We need the frame of a small air gripper, which is also its cylinder. Measure from the rear face and bore axis.

- Piston: 25 mm bore, working from 9.4 to 29 mm. Its 12 mm rod runs forward through a 12 x 16 x 2 U-cup. The rod goes in from the front; its 15.5 mm head has flats 13.8 mm apart, by which the frame must keep it from turning.
- Two fingers, 13.9 mm thick, swing on 5 mm pins 18 mm either side, at 48 mm. They enter from the sides.
- A 4.6 mm plug with an O-ring closes the rear, held by a 28 mm circlip.
- M5 mounting: through bolts 40 apart; rear threads at two opposite corners of 42 x 20, with a 28 x 1.5 spigot and a 3 mm dowel 18 mm off-axis; side threads 16 apart; underside threads 36 apart, with 3 mm dowels 36 apart, 8.5 further forward.
- Two M5 air fittings; two 4 mm round switches lying lengthwise.

Air reaches 7 bar, proof 10.5. Thickness limit 36 mm. 2,000 a year.

Cylinder, finger bearings and mountings must stay in line, so one block carries them all. The switch grooves run its full length, which suits an extruded 6063-T6 profile, 52 x 32 mm, sawn to 60 mm. Boring, drilling and milling follow, then hard anodising for the sliding faces.

The bore narrows from 28 to 27, 26 and 25 mm. O-rings pass the circlip groove and rear air hole freely, then meet 20° ramps. A partition from 30.5 to 38 mm holds the U-cup and leaves a 3.5 mm land to guide the rod.

Ahead of it a 14 mm slot leaves two 9 mm cheeks, which support each pivot pin at both ends. The pin holes stop 1 mm short of the underside, so the pins stand on a floor; a 3 mm hole lets them be knocked out. Pockets 6 mm deep sink the through bolts' heads. Beside a switch groove the plug's seat leaves 2.0 mm of wall, about 7 MPa at proof pressure.

The part in build123d (millimetres):

```python
"""Body."""

from math import radians, tan
from build123d import *

M3, M5 = 3, 5
PITCH = {M3: 0.5, M5: 0.8}
RUN_OUT = 2  # pitches of core hole under a blind thread
EDGE = 0.3  # lead-in at mouths and edges
LEAD = 0.5  # lead-in where a seal or a finger passes
SEAL_RAMP = 20  # degrees
RAMP_LENGTH = round(LEAD / tan(radians(SEAL_RAMP)), 1)
DOWEL_D = 3
BODY_W, BODY_T, BODY_L = 52, 32, 60
CORNER_R = 0.5
GROOVE_X, GROOVE_D, GROOVE_MOUTH, GROOVE_DEPTH = 11.25, 4.3, 2.95, 4.5  # C-slots, a sliding fit for 4 mm round cylinder switches
SLOT_H, SLOT_Y = 14, 38
PIVOT_X, PIVOT_Y, PIVOT_D = 18, 48, 5
PIVOT_CORE_D, PIVOT_DEPTH, PIVOT_REAMED = 4.8, 31, 30.5  # the pin stands on the hole's floor
DRIFT_D = 3  # hole to knock the pin out
MOUNT_X, MOUNT_Y, MOUNT_D = 20, 15.5, 5.3  # ISO 273 fine clearance for M5 bolts
POCKET_W, POCKET_DEPTH = 9.5, 6  # takes an ISO 4762 M5 head
REAR_X, REAR_Z, REAR_DEPTH = 21, 10, 7  # M5 mounting threads in the rear face, depth
REAR_DOWEL_X = 18  # a dowel clocks the rear face on the host's spigot
SIDE_Y, SIDE_Z, SIDE_DEPTH = 24, 8, 8  # M5 mounting threads in the left side, depth
UNDER_X, UNDER_Y, UNDER_DEPTH = 18, 31, 8  # M5 mounting threads in the underside
UNDER_DOWEL_Y = 39.5  # two dowels locate the underside, on its threads or on the through bolts
MOUNT_DOWEL_DEPTH = 5
OPEN_PORT_Y, CLOSE_PORT_Y, PORT_Z = 9, 29.5, 9  # M5 x 0.8 air ports in the right side
PORT_DEPTH, PORT_FACE_D, PORT_FACE_DEPTH = 5.5, 8, 0.3  # spot face for the fitting's gasket
AIRWAY_D, AIRWAY_DEPTH = 1.5, 19
LOCK_Z = -(BODY_T + SLOT_H) / 4  # set screws in the middle of the lower cheek
BORE_D, BORE_END = 25, 30.5
RELIEF_D, RELIEF_END = BORE_D + 2 * LEAD, 10  # the rear airway ends here, clear of the piston's seal
SEAT_D, SEAT_END = RELIEF_D + 2 * LEAD, 8  # seat of the end cap's seal
MOUTH_D, MOUTH_END = SEAT_D + 2 * LEAD, 3.8  # holds the circlip, and centres on a spigot 28 d9 x 1.5 of the host
RING_Y, RING_GROOVE_D, RING_GROOVE_W = 2.1, 29.4, 1.3  # groove and edge margin to DIN 472
GUIDE_D = 12
GLAND_Y, GLAND_D, GLAND_W = 31.7, 16, 2.5  # groove for the rod seal; the land ahead of it bears the rod


def tapped_hole(size, depth):
    """A blind thread with its countersink and core hole, at each of the current locations."""
    CounterSinkHole(size / 2, size / 2 + EDGE, depth, counter_sink_angle=90)
    Hole((size - PITCH[size]) / 2, depth + RUN_OUT * PITCH[size])


def body_section():
    """The extruded section, with both switch grooves."""
    with BuildSketch() as section:
        RectangleRounded(BODY_W, BODY_T, CORNER_R)
        with Locations(*[(x, BODY_T / 2 - GROOVE_DEPTH + GROOVE_D / 2) for x in (-GROOVE_X, GROOVE_X)]):
            Circle(GROOVE_D / 2, mode=Mode.SUBTRACT)
            Rectangle(GROOVE_MOUTH, GROOVE_DEPTH, align=(Align.CENTER, Align.MIN), mode=Mode.SUBTRACT)
    return section.sketch


top = Plane.XY.offset(BODY_T / 2)
with BuildPart() as body:
    extrude(Plane.XZ * body_section(), amount=-BODY_L)

    # Mouth, cap seat, relief, cylinder bore and rod guide, with the grooves for ring and rod seal
    with BuildSketch():
        Polygon((0, 0), (MOUTH_D / 2 + EDGE, 0), (MOUTH_D / 2, EDGE), (MOUTH_D / 2, MOUTH_END),
                (SEAT_D / 2, MOUTH_END + RAMP_LENGTH), (SEAT_D / 2, SEAT_END), (RELIEF_D / 2, SEAT_END),
                (RELIEF_D / 2, RELIEF_END), (BORE_D / 2, RELIEF_END + RAMP_LENGTH), (BORE_D / 2, BORE_END),
                (GUIDE_D / 2 + EDGE, BORE_END), (GUIDE_D / 2, BORE_END + EDGE), (GUIDE_D / 2, SLOT_Y - EDGE),
                (GUIDE_D / 2 + EDGE, SLOT_Y), (0, SLOT_Y), align=None)
        with Locations((0, RING_Y)):
            Rectangle(RING_GROOVE_D / 2, RING_GROOVE_W, align=Align.MIN)
        with Locations((0, GLAND_Y)):
            Rectangle(GLAND_D / 2, GLAND_W, align=Align.MIN)
    revolve(axis=Axis.Y, mode=Mode.SUBTRACT)

    # Finger slot, with lead-ins at the sides for the fingers and at the front for the rod's head
    with BuildSketch(Plane.YZ), Locations((SLOT_Y, 0)):
        Rectangle(BODY_L - SLOT_Y, SLOT_H, align=(Align.MIN, Align.CENTER))
    extrude(amount=BODY_W / 2, both=True, mode=Mode.SUBTRACT)
    sides = body.edges().filter_by(Axis.Y).filter_by_position(Axis.Z, -SLOT_H / 2 - EDGE, SLOT_H / 2 + EDGE)
    chamfer(sides.group_by(Axis.Y)[-1], LEAD)
    front = body.edges().filter_by(Axis.X).group_by(Axis.Y)[-1]
    chamfer(front.filter_by_position(Axis.Z, -SLOT_H / 2 - EDGE, SLOT_H / 2 + EDGE), EDGE)

    # Pivot holes through both cheeks
    with Locations(top), Locations((-PIVOT_X, PIVOT_Y), (PIVOT_X, PIVOT_Y)):
        CounterSinkHole(PIVOT_D / 2, PIVOT_D / 2 + EDGE, PIVOT_REAMED, counter_sink_angle=90)
        Hole(PIVOT_CORE_D / 2, PIVOT_DEPTH)
        Hole(DRIFT_D / 2, BODY_T)

    # Through bolts, in pockets that open to the sides
    with BuildSketch(top), Locations((-BODY_W / 2, MOUNT_Y), (BODY_W / 2, MOUNT_Y)):
        SlotCenterToCenter(BODY_W - 2 * MOUNT_X, POCKET_W)
    extrude(amount=-POCKET_DEPTH, mode=Mode.SUBTRACT)
    with Locations(top), Locations((-MOUNT_X, MOUNT_Y), (MOUNT_X, MOUNT_Y)):
        Hole(MOUNT_D / 2, BODY_T)

    # Mounting threads in the rear face, the left side and the underside
    with Locations(Plane.XZ), Locations((-REAR_X, -REAR_Z), (REAR_X, REAR_Z)):
        tapped_hole(M5, REAR_DEPTH)
    with Locations(*[Plane((-BODY_W / 2, SIDE_Y, z), z_dir=(-1, 0, 0)) for z in (-SIDE_Z, SIDE_Z)]):
        tapped_hole(M5, SIDE_DEPTH)
    with Locations(*[Plane((x, UNDER_Y, -BODY_T / 2), z_dir=(0, 0, -1)) for x in (-UNDER_X, UNDER_X)]):
        tapped_hole(M5, UNDER_DEPTH)

    # Dowel holes in the rear face and the underside
    with Locations(Plane((REAR_DOWEL_X, 0, 0), z_dir=(0, -1, 0)),
                   *[Plane((x, UNDER_DOWEL_Y, -BODY_T / 2), z_dir=(0, 0, -1)) for x in (-UNDER_X, UNDER_X)]):
        CounterSinkHole(DOWEL_D / 2, DOWEL_D / 2 + EDGE, MOUNT_DOWEL_DEPTH, counter_sink_angle=90)

    # Air ports, each with a drilling into its chamber
    with Locations(Plane.YZ.offset(BODY_W / 2)), Locations((OPEN_PORT_Y, -PORT_Z), (CLOSE_PORT_Y, PORT_Z)):
        CounterBoreHole(AIRWAY_D / 2, PORT_FACE_D / 2, PORT_FACE_DEPTH, AIRWAY_DEPTH)
        with Locations((0, 0, -PORT_FACE_DEPTH)):
            tapped_hole(M5, PORT_DEPTH)

    # Set screws against the pivot pins
    with Locations(*[Plane((s * BODY_W / 2, PIVOT_Y, LOCK_Z), z_dir=(s, 0, 0)) for s in (-1, 1)]):
        CounterSinkHole(M3 / 2, M3 / 2 + EDGE, BODY_W / 2 - PIVOT_X, counter_sink_angle=90)

result = body.part
```
